Base part of a 22.5 g indoor toy quadcopter; 50,000 a year. Datum: midway between the rotors, floor at z = 0, nose toward +x. Millimetres.

- Four motors, cans 6.0 x 15, upright at x, y = ±23.5, tops at z = 18.5. Each lifts up to 0.12 N. Propellers are pressed on from above. Two 0.6 leads leave each can's bottom for the board.
- Propellers 31 across, blades from z = 19.7 to 24.1; each needs a guard ring.
- Circuit board, underside z = 20.2, holes 18.4 from the centre on both axes, screws 1.4 x 4.
- Two battery leads, 1.2 thick, run aft on top of the board, which is 0.8 thick, at y = -2.3 and -4.3, to a plug behind the battery. Pull and bending must stay off their solder.
- Battery 23.5 x 17, 6.6 to 7.0 thick, underside z = 8.8, front face x = 13.6. It slides in from the tail and is held and freed by hand.
- Cover, resting at z = 24. Its two springy flaps, inner faces y = ±21.5, have 1.9 square holes at x = 0, z = 20.2.
- Falls of 1.5 m on to a hard floor.

Guard rings, motor seats, board posts and battery bay in one piece leave no joints to break in a fall. I mould it in polypropylene, an impact copolymer that bends before it cracks. At 50,000 a year I want a two-part mould without slides, so everything draws along z.

The rings have a 33 mm bore, about 1.1 mm clear of the blade tips. Each motor sits in a collar with four crush ribs at 5.9 mm and stops on two ledges, which take the push when a propeller goes on. Legs below end in the landing feet. Two 0.7 mm struts and one 2.7 mm channel, which holds the leads, join collar to ring and leave most of the air passage open.

The battery lies on a strap and two heels. Two rails with leaf springs press it down from places with no floor beneath, and a 1.2 mm hook on a tongue latches it. Posts have 1.1 mm pilot holes. Two 1.6 mm pegs take the cover's flaps.

CAD program (build123d, mm):

```python
"""Frame."""

import math
from build123d import *

DRAFT = 1
RIB_DRAFT = 0.5
SHUT_OFF = 3.5  # draft of faces along which steel shuts on steel
UP, DOWN = (0, 0, 1), (0, 0, -1)
BASE = (Align.CENTER, Align.CENTER, Align.MIN)
HUNG = (Align.CENTER, Align.CENTER, Align.MAX)
ROTOR_PITCH = 47
ROTORS = {"front left": (1, 1, -1, 41), "front right": (1, -1, 1, 23), "rear right": (-1, -1, -1, 7), "rear left": (-1, 1, 1, 7)}
FRAME_WALL = 0.7
DUCT_BORE = 33
DUCT_FOOT = 16
DUCT_TOP = 24
LIP_D = 36.6
LIP_H = 1.8
LIP_FLARE = 0.5
LIP_ROLL = 0.75
LIP_UNDER = 0.3
LIP_WIDEST = 22.9  # the parting line, level with the tops of the bridges
COLLAR_D = 7.7
COLLAR_BORE = 6.4  # at its mouth; it narrows with its draft toward the ledges
GRIP_D = 5.9  # over the crush ribs: a press fit for the 6 mm can
GRIP_W, GRIP_LEAD = 0.4, 1.5  # four ribs, evenly spaced, so that the collar stays round
COLLAR_FOOT = 11
COLLAR_TOP = 18.4
LEG_ANGLE = 145
LEG_W = 4.6
LEG_INNER_W = 3.5  # narrower at the bore, clear of the crush ribs above
LEDGE_Z = 3.5
LEDGE_BORE = 4.6  # the ledges also back up the end cap while a propeller is pressed on
SOLE_T = 0.8
FOOT_ROUND = 1.6
VANE_ANGLES = (153, 273)
VANE_W = 0.8
VANE_ROOT_W = 1.7
VANE_FLARES = (3, 1.8)  # the lengths over which a vane widens into the collar and into the duct
VANE_TOP = 17.4
VANE_LEAN = 30
ARM_ANGLE = 34.5
ARM_W = 2.7
GROOVE_W = 1.3  # under the arm, for the motor's two leads
GUIDE_AT, GUIDE_L, GUIDE_OUT = 7.8, 4.6, 2.3
GUIDE_SLOT_L, GUIDE_SLOT_W = 3, 2.2
ARM_ROOT_R = 0.6
GUIDE_GAP = 0.5  # beside the lip: a lead is squeezed through it
BRIDGE_AT = 21.3  # outer face, at the top
BRIDGE_FOOT = 17.5
SHELF_D = 38.6  # a shelf on each lip closes the gap beside the canopy's tabs
SHELF_FROM = 13.4
PEG_D = 1.6
PEG_Z = 20.2
PEG_END = 22.45
PEG_RAMP, PEG_LEAD = 0.55, 30  # the lead-in on top, over which the flap rides: its length, and its angle from upright
PEG_TAKE_UP = 0.45  # the underside rises toward the tip, along the flap's swing; a pull on the canopy swings the flap inward
CLIP_L, CLIP_FROM, CLIP_FOOT = 1.6, 1, 20.2  # a block behind the rear bridge, with a slot for each battery lead
CLIP_SLOT, CLIP_LEAD_IN = 1, 0.3  # the slots pinch the leads' insulation, and keep pull and bending off the solder
BOARD_PATTERN = 26
POST_AT = BOARD_PATTERN / math.sqrt(2)
POST_D = 2.9
POST_TOP = 20.2
RIB_T = 0.8
RIB_TOP = 18.8
TIE_W = 0.9
GUSSET_D = 37.6
CRADLE_W = 19.2
CRADLE_FLOOR = 8.8  # 0.2 of room over the thickest cell
CRADLE_CORNER = 1.6
FLOOR_T = 1
STRAP_AT, STRAP_W = 4.5, 6  # the strap under the cell's middle takes the landings
HEEL_AT, HEEL_W, HEEL_FROM = -6.7, 3.6, 4.2  # a heel under each rear edge of the cell
END_ROOM = 0.25  # at each end, for a pack 0.5 over its length
STOP_W = 4
STOP_FOOT = 13.2
TONGUE_W, TONGUE_END = 5, -14.1  # the latch: a fingernail presses its end down to free the cell
HOOK_H, HOOK_LAND, HOOK_LEAD = 1.2, 0.6, 30  # square toward the cell, with a lead-in behind
RAIL_AT, RAIL_W = 3.3, 1  # two rails from the rear post are the roof, and end in leaf springs
LEAF_END = 1.2
LEAF_ROOT_T, LEAF_TIP_T = 2.6, 1.1
LEAF_RAMP, LEAF_LAND = 4, 1
LEAF_PRELOAD = 0.7  # drawn free: each leaf is lifted so far by a 7.0 cell, and 0.3 by one of 6.6
SCREW_D = 1.4
SCREW_PILOT = 1.1
BOARD_T = 0.8
BATTERY_PADS = [(-15.2, -2.3), (-13.9, -4.3)]  # plus, minus
CELL_L = 22
CELL_T = 7
CELL_FRONT = 13.6
BATTERY_CAP_L = 1.5
BATTERY_REAR = CELL_FRONT - CELL_L - BATTERY_CAP_L


def lean(height, angle=DRAFT):
    return height * math.tan(math.radians(angle))


def rotor_centres():
    return [(sx * ROTOR_PITCH / 2, sy * ROTOR_PITCH / 2) for sx, sy, *_ in ROTORS.values()]


def post_centres():
    return [(POST_AT, 0), (0, POST_AT), (-POST_AT, 0), (0, -POST_AT)]


def leg_wedge():
    """The slab, narrowing downward, out of which a holder's two legs and its sole are cut."""
    inner, outer = (math.sqrt(d ** 2 - w ** 2) / 2 for d, w in ((COLLAR_BORE, LEG_INNER_W), (COLLAR_D, LEG_W)))
    side = [(-COLLAR_D, LEG_W / 2), (-outer, LEG_W / 2), (-inner, LEG_INNER_W / 2), (inner, LEG_INNER_W / 2), (outer, LEG_W / 2), (COLLAR_D, LEG_W / 2)]
    with BuildPart() as wedge:
        with BuildSketch(Plane.XY.offset(COLLAR_FOOT)):
            Polygon(*[(x, -y) for x, y in side], *reversed(side), rotation=LEG_ANGLE, align=None)
        extrude(amount=-COLLAR_FOOT, taper=SHUT_OFF)
    return wedge.part


def make_holder():
    """A collar grips the motor's can; two legs carry the ledges that it stops on, and the sole that the drone stands on."""
    throat = COLLAR_BORE / 2 - lean(COLLAR_TOP - COLLAR_FOOT)
    with BuildPart() as holder:
        with BuildSketch(Plane.XZ):
            Polygon((0, 0), (COLLAR_D / 2 - lean(DUCT_FOOT, RIB_DRAFT), 0), (COLLAR_D / 2, DUCT_FOOT),
                    (COLLAR_D / 2 - lean(COLLAR_TOP - DUCT_FOOT), COLLAR_TOP), (0, COLLAR_TOP), align=None)
        revolve()
        fillet(holder.edges().filter_by(GeomType.CIRCLE).sort_by(Axis.Z)[0], FOOT_ROUND)
        with BuildPart(mode=Mode.SUBTRACT):
            Box(2 * COLLAR_D, 2 * COLLAR_D, COLLAR_FOOT, align=BASE)
            add(leg_wedge(), mode=Mode.SUBTRACT)
        with BuildPart(mode=Mode.SUBTRACT):
            with BuildSketch(Plane.XZ):
                Polygon((0, SOLE_T), (LEDGE_BORE / 2 - lean(LEDGE_Z - SOLE_T), SOLE_T), (LEDGE_BORE / 2, LEDGE_Z),
                        (throat - lean(COLLAR_FOOT - LEDGE_Z, RIB_DRAFT), LEDGE_Z), (throat, COLLAR_FOOT), (COLLAR_BORE / 2, COLLAR_TOP), (0, COLLAR_TOP), align=None)
            revolve()
            with BuildPart(mode=Mode.SUBTRACT):  # the crush ribs
                with BuildSketch(Plane.XY.offset(COLLAR_TOP)):
                    with PolarLocations(GRIP_D / 2, 4, LEG_ANGLE + 45):
                        Rectangle(FRAME_WALL, GRIP_W)
                extrude(amount=COLLAR_FOOT - COLLAR_TOP, taper=-DRAFT)
                Cylinder(GRIP_D / 2, COLLAR_TOP, align=BASE, mode=Mode.SUBTRACT)
            with Locations((0, 0, COLLAR_TOP)):  # the lead-in
                Cone(GRIP_D / 2, COLLAR_BORE / 2 + 0.1, GRIP_LEAD, align=HUNG)
    return holder.part


def guide_window():
    """The window in an arm, over the lip that keeps the leads in their groove. Its ends lean for the steel that shuts there."""
    with BuildPart() as window:
        for z in (DUCT_FOOT, COLLAR_TOP):
            with BuildSketch(Plane.XY.offset(z)):
                with Locations((GUIDE_AT, (GROOVE_W - GUIDE_SLOT_W) / 2)):
                    Rectangle(GUIDE_SLOT_L + 2 * lean(z - DUCT_FOOT, SHUT_OFF), GUIDE_SLOT_W + 2 * lean(z - DUCT_FOOT, RIB_DRAFT))
        loft()
    return window.part


def make_arm():
    """Along x from the collar to the duct: a channel, open below, in which the motor's leads lie behind a lip."""
    root, end, rise = (COLLAR_D + COLLAR_BORE) / 4, (DUCT_BORE + FRAME_WALL) / 2, COLLAR_TOP - DUCT_FOOT
    with BuildPart() as arm:
        with BuildSketch(Plane.XY.offset(DUCT_FOOT)):
            with Locations(((root + end) / 2, 0)):
                Rectangle(end - root, ARM_W)
            with Locations((GUIDE_AT, -GUIDE_OUT / 2)):
                Rectangle(GUIDE_L, GUIDE_OUT)
        extrude(amount=rise, taper=RIB_DRAFT)
        with BuildSketch(Plane.XY.offset(DUCT_FOOT)):
            with Locations(((root + end) / 2, 0)):
                Rectangle(end - root - FRAME_WALL - 0.2, GROOVE_W)
        extrude(amount=rise - FRAME_WALL, taper=DRAFT, mode=Mode.SUBTRACT)
        add(guide_window(), mode=Mode.SUBTRACT)
        with BuildPart():
            with Locations((GUIDE_AT, GROOVE_W / 2 - GUIDE_GAP, DUCT_FOOT)):
                Box(GUIDE_L, GUIDE_OUT, FRAME_WALL, align=(Align.CENTER, Align.MAX, Align.MIN))
            add(guide_window(), mode=Mode.INTERSECT)
    return arm.part


def vane_stations():
    """Radius and width of a vane, from within the collar's wall to within the duct's."""
    root, end = (COLLAR_D + COLLAR_BORE) / 4, (DUCT_BORE + FRAME_WALL) / 2
    return [(root, VANE_ROOT_W), (root + VANE_FLARES[0], VANE_W), (end - VANE_FLARES[1], VANE_W), (end, VANE_ROOT_W)]


def make_vane():
    """Along x: a leaning blade that flares at both ends."""
    shift = lean(VANE_TOP - DUCT_FOOT, VANE_LEAN) / 2
    with BuildPart() as vane:
        for radius, width in vane_stations():
            with BuildSketch(Plane.YZ.offset(radius)):
                Polygon((shift - width / 2, DUCT_FOOT), (shift + width / 2, DUCT_FOOT), (-shift + width / 2, VANE_TOP), (-shift - width / 2, VANE_TOP), align=None)
        loft(ruled=True)
    return vane.part


def make_pod():
    """One duct with its motor holder, two leaning vanes and the arm."""
    bore, lip, neck = DUCT_BORE / 2, LIP_D / 2, DUCT_TOP - LIP_H
    flare = lean(neck - DUCT_FOOT)
    with BuildPart() as pod:
        with BuildSketch(Plane.XZ) as ring:
            corners = [(bore, DUCT_FOOT), (bore + flare, neck), (bore + flare + LIP_FLARE, DUCT_TOP), (lip, DUCT_TOP),
                       (lip, neck + LIP_UNDER), (bore + flare + FRAME_WALL, neck), (bore + FRAME_WALL, DUCT_FOOT)]
            Polygon(*reversed(corners), align=None)
            for corner, radius in zip(corners[1:6], (5, 0.5, LIP_ROLL, 0.4, 0.4)):
                fillet(ring.vertices().sort_by_distance(corner)[0], radius)
        revolve()
        add(make_holder())
        for angle in VANE_ANGLES:
            add(make_vane(), rotation=(0, 0, angle))
        add(make_arm(), rotation=(0, 0, ARM_ANGLE))
        fillet([edge for edge in pod.edges(Select.NEW) if math.hypot(edge.center().X, edge.center().Y) > bore - 0.1 and edge.center().Z > DUCT_FOOT + 0.1], ARM_ROOT_R)
    return pod.part


def lip_shadow():
    """Four cones that hold all that lies under the lips: a rib that enters them is filled up to the lip."""
    with BuildPart() as shadow:
        with Locations(*[(x, y, DUCT_FOOT) for x, y in rotor_centres()]):
            Cone(GUSSET_D / 2, LIP_D / 2, LIP_WIDEST - DUCT_FOOT, align=BASE)
    return shadow.part


def duct_bores():
    """The ducts' bores and most of their walls: bridges and ties end there."""
    with BuildPart() as bores:
        with Locations(*rotor_centres()):
            Cylinder(DUCT_BORE / 2 + 0.8 * FRAME_WALL, DUCT_TOP, align=BASE)
    return bores.part


def shelf_outline():
    with BuildSketch() as shelves:
        with Locations(*rotor_centres()):
            Circle(SHELF_D / 2)
        with BuildSketch(mode=Mode.INTERSECT):
            Rectangle(ROTOR_PITCH, 2 * BRIDGE_AT - FRAME_WALL)
            Rectangle(ROTOR_PITCH, 2 * SHELF_FROM, mode=Mode.SUBTRACT)
    return shelves.sketch


def pilot_hole(depth):
    """The cored hole for a thread-forming screw, with its lead-in, from z = 0 downward."""
    with BuildPart() as hole:
        Cone(SCREW_PILOT / 2 - lean(depth) / 2, SCREW_PILOT / 2 + lean(depth) / 2, depth, align=HUNG)
        Cone(0, SCREW_D / 2 + 0.1, SCREW_D / 2 + 0.1, align=HUNG)
    return hole.part


def rib_plan():
    """A square, tied to the ducts at its corners and to three posts; at the tail it opens into two rails that meet in the fourth post."""
    with BuildSketch() as ribs:
        with PolarLocations(0, 3, -90, 270):
            Rectangle(POST_AT, TIE_W, align=(Align.MIN, Align.CENTER))
        Rectangle(ROTOR_PITCH, RIB_T, rotation=45)
        Rectangle(ROTOR_PITCH, RIB_T, rotation=-45)
        Rectangle(CRADLE_W, CRADLE_W)
        with Locations((TONGUE_END / 2, 0)):
            SlotCenterToCenter(-TONGUE_END, 2 * RAIL_AT + RAIL_W)
            SlotCenterToCenter(-TONGUE_END, 2 * RAIL_AT - RAIL_W, mode=Mode.SUBTRACT)
        Rectangle(CRADLE_W - 2 * RIB_T, CRADLE_W - 2 * RIB_T, mode=Mode.SUBTRACT)
    return ribs.sketch


def make_deck():
    """What joins the ducts: four bridges, four posts, and the ribs between them."""
    inner = BRIDGE_AT - FRAME_WALL
    foot = lean(LIP_WIDEST - BRIDGE_FOOT, RIB_DRAFT)
    with BuildPart() as deck:
        with BuildSketch(Plane.XY.offset(LIP_WIDEST)):
            Rectangle(ROTOR_PITCH, TIE_W, rotation=45)
            Rectangle(ROTOR_PITCH, TIE_W, rotation=-45)
        extrude(amount=DUCT_FOOT - LIP_WIDEST, taper=RIB_DRAFT)
        add(lip_shadow(), mode=Mode.INTERSECT)
        extrude(Pos(0, 0, DUCT_FOOT) * rib_plan(), amount=RIB_TOP - DUCT_FOOT, dir=UP, taper=DRAFT)
        for angle in range(0, 360, 90):
            with BuildSketch(Plane.XZ.rotated((0, 0, angle))):
                Polygon((inner - foot, BRIDGE_FOOT), (BRIDGE_AT - foot, BRIDGE_FOOT), (BRIDGE_AT, LIP_WIDEST), (inner, LIP_WIDEST), align=None)
            extrude(amount=ROTOR_PITCH / 4, both=True)
        extrude(Pos(0, 0, LIP_WIDEST) * shelf_outline(), amount=FRAME_WALL, dir=DOWN)
        add(duct_bores(), mode=Mode.SUBTRACT)
        with BuildSketch(Plane.XY.offset(DUCT_FOOT)):
            with PolarLocations(POST_AT, 4):
                Rectangle(BRIDGE_AT - FRAME_WALL / 2 - POST_AT, TIE_W, align=(Align.MIN, Align.CENTER))
        extrude(amount=POST_TOP - DUCT_FOOT, taper=DRAFT)
        with Locations(*[(x, y, DUCT_FOOT) for x, y in post_centres()]):
            Cone(POST_D / 2 + lean(POST_TOP - DUCT_FOOT), POST_D / 2, POST_TOP - DUCT_FOOT, align=BASE)
        with Locations(*[(x, y, POST_TOP) for x, y in post_centres()]):
            add(pilot_hole(POST_TOP - DUCT_FOOT), mode=Mode.SUBTRACT)
    return deck.part


def cradle_wedges():
    """The slabs, narrowing downward, out of which the strap with its tongue and the two heels are cut."""
    with BuildPart() as wedges:
        with BuildSketch(Plane.XY.offset(DUCT_FOOT)) as plan:
            with Locations((STRAP_AT, 0)):
                Rectangle(STRAP_W, 2 * CRADLE_W)
            with Locations((TONGUE_END, 0)):
                Rectangle(STRAP_AT - TONGUE_END, TONGUE_W, align=(Align.MIN, Align.CENTER))
            fillet(plan.vertices().filter_by(lambda v: abs(v.Y) < TONGUE_W), 0.8)
            with GridLocations(0, CRADLE_W + HEEL_FROM, 1, 2), Locations((HEEL_AT, 0)):
                Rectangle(HEEL_W, CRADLE_W - HEEL_FROM)
        extrude(amount=CRADLE_FLOOR - FLOOR_T - DUCT_FOOT, taper=SHUT_OFF)
    return wedges.part


def cradle_profile(share):
    """The room within the cradle, seen from the tail, out to that share of its walls and floor."""
    half, foot = CRADLE_W / 2 - (1 - share) * RIB_T, CRADLE_FLOOR - share * FLOOR_T
    low = half - lean(DUCT_FOOT - foot, RIB_DRAFT)
    with BuildSketch() as profile:
        Polygon((-low, foot), (low, foot), (half, DUCT_FOOT), (-half, DUCT_FOOT), align=None)
        fillet(profile.vertices().group_by(Axis.Y)[0], CRADLE_CORNER + share * RIB_T)
    return profile.sketch


def make_leaf():
    """A rail's front end: it tapers, and ramps down to press the cell on to the floor."""
    root, tip = RIB_T / 2 - CRADLE_W / 2, CRADLE_FLOOR + CELL_T - LEAF_PRELOAD
    with BuildPart() as leaf:
        with BuildSketch(Plane.XZ) as side:
            Polygon((root, DUCT_FOOT), (LEAF_END - LEAF_LAND - LEAF_RAMP, DUCT_FOOT), (LEAF_END - LEAF_LAND, tip), (LEAF_END, tip),
                    (LEAF_END, tip + LEAF_TIP_T), (root, DUCT_FOOT + LEAF_ROOT_T), align=None)
            fillet(side.vertices().group_by(Axis.Y)[0], 0.5)
        extrude(amount=RAIL_W / 2 - lean(LEAF_ROOT_T), both=True)
    return leaf.part


def make_cradle():
    """The battery slides in from the tail under the rails, bending the tongue down, until the hook springs up behind it."""
    stop, hang = CELL_FRONT + END_ROOM, DUCT_FOOT - STOP_FOOT
    catch, top = BATTERY_REAR - END_ROOM, CRADLE_FLOOR + HOOK_H
    with BuildPart() as cradle:
        with BuildSketch(Plane.YZ):
            add(cradle_profile(1))
            add(cradle_profile(0), mode=Mode.SUBTRACT)
        extrude(amount=-TONGUE_END, both=True)
        with BuildSketch(Plane.XZ):
            Polygon((catch - HOOK_LAND - HOOK_H / lean(1, HOOK_LEAD), CRADLE_FLOOR), (catch, CRADLE_FLOOR), (catch, top), (catch - HOOK_LAND, top), align=None)
        extrude(amount=TONGUE_W / 2, both=True)
        add(cradle_wedges(), mode=Mode.INTERSECT)
        with GridLocations(0, 2 * RAIL_AT, 1, 2):
            add(make_leaf())
        with BuildSketch(Plane.XY.offset(DUCT_FOOT + RIB_T)):
            with Locations((stop + TIE_W / 2, 0)):
                Rectangle(TIE_W, STOP_W)
        extrude(amount=-hang - RIB_T, taper=RIB_DRAFT)
        with BuildSketch(Plane.XZ):
            Polygon((stop + TIE_W / 2, STOP_FOOT), (POST_AT - SCREW_PILOT, DUCT_FOOT), (stop + TIE_W / 2, DUCT_FOOT), align=None)
        extrude(amount=RIB_T / 2, both=True)
    return cradle.part


def make_peg():
    top, foot = PEG_Z + PEG_D / 2, PEG_Z - PEG_D / 2
    with BuildPart() as peg:
        with BuildSketch(Plane.XZ.offset(FRAME_WALL / 2 - BRIDGE_AT)):
            with Locations((0, PEG_Z)):
                Circle(PEG_D / 2)
        extrude(amount=BRIDGE_AT - FRAME_WALL / 2 - PEG_END)
        split(bisect_by=Plane((0, PEG_END - PEG_RAMP, top), z_dir=(0, -1, -lean(1, PEG_LEAD))))
        split(bisect_by=Plane((0, PEG_END - PEG_RAMP, foot), z_dir=(0, -PEG_TAKE_UP, PEG_RAMP)))
    return peg.part


def clip_slot(length):
    """A slot for one battery lead, along -x from the origin; it is open upward, with a lead-in."""
    floor, top = POST_TOP + BOARD_T, LIP_WIDEST
    mouth = CLIP_SLOT / 2 + lean(top - floor)
    with BuildPart() as slot:
        with BuildSketch(Plane.YZ):
            Polygon((0, floor), (CLIP_SLOT / 2, floor), (mouth, top - CLIP_LEAD_IN), (mouth + CLIP_LEAD_IN / 2, top), (0, top), align=None)
            mirror(about=Plane.YZ)
        extrude(amount=-length)
    return slot.part


def make_clip():
    with BuildPart() as clip:
        with BuildSketch(Plane.XY.offset(LIP_WIDEST)):
            with Locations((FRAME_WALL / 2 - BRIDGE_AT, -CLIP_FROM)):
                Rectangle(CLIP_L - FRAME_WALL / 2, ROTOR_PITCH / 4, align=Align.MAX)
        extrude(amount=CLIP_FOOT - LIP_WIDEST, taper=DRAFT)
        add(duct_bores(), mode=Mode.SUBTRACT)
    return clip.part


with BuildPart() as frame:
    with Locations((-ROTOR_PITCH / 2, -ROTOR_PITCH / 2)):
        add(make_pod())
    mirror(about=Plane.YZ)
    mirror(about=Plane.XZ)
    add(make_deck())
    add(make_cradle())
    with PolarLocations(0, 2):
        add(make_peg())
    add(make_clip())
    with Locations(*[(2 * FRAME_WALL - BRIDGE_AT, y) for _, y in BATTERY_PADS]):
        add(clip_slot(2 * CLIP_L), mode=Mode.SUBTRACT)

result = frame.part
```
